Two ball bearings carry a small, fast shaft in a robot's wrist. Their outer rings need something between them, so that a plate at one end can clamp both.

- Bearings: 15 × 28 × 7 mm, in one plain 28 mm bore. Their inner rings reach out to about 19 mm.
- The inner rings sit against both sides of a collar on the shaft, 18 mm across and 13 mm long.
- The shaft turns at about 4,700 rpm. The spacer stands still and may touch neither the collar nor the inner rings.
- Clamping force: about 1 kN, along the axis.
- It must slide into the bore by hand. Light grease, no water.
- One per robot, 300 a year.

The length is the one dimension that matters. If the spacer were shorter or longer than the collar, clamping the outer rings would load the balls sideways. So it is 13 mm, like the collar, with both ends faced square. General tolerances would let a turned length stray by 0.1 or 0.2 mm, and the bearings' own play takes up only a few hundredths. The drawings must therefore hold both the spacer and the collar to 13 ± 0.01 mm, so that they differ by 0.02 mm at most.

The outside is 27.9 mm, which slides in the 28 mm bore. The inside is 24 mm: that clears the turning collar by 3 mm all round and keeps the end faces on the outer rings. The wall is then just under 2 mm. Under 1 kN it sees 1,000 / 159 mm² = 6 MPa, so strength decides nothing.

I turn it from free-cutting steel, which gives clean faces with little effort. The grease protects it, so it stays uncoated and no plating adds to its length. Edges are chamfered 0.3 mm, so that no burr holds it off a ring.

The model, in CadQuery:

```python
"""Bearing spacer. It lies between the outer rings, and is as long as the cross shaft's collar."""

import cadquery as cq

SHAFT_BEARING = (15, 28, 7)
SHAFT_COLLAR = (18, 13)

spacer = (
    cq.Workplane("XY")
    .circle((SHAFT_BEARING[1] - 0.1) / 2)
    .circle((SHAFT_BEARING[1] - 4) / 2)
    .extrude(SHAFT_COLLAR[1])
    .edges("%CIRCLE")
    .chamfer(0.3)
)

result = spacer
```
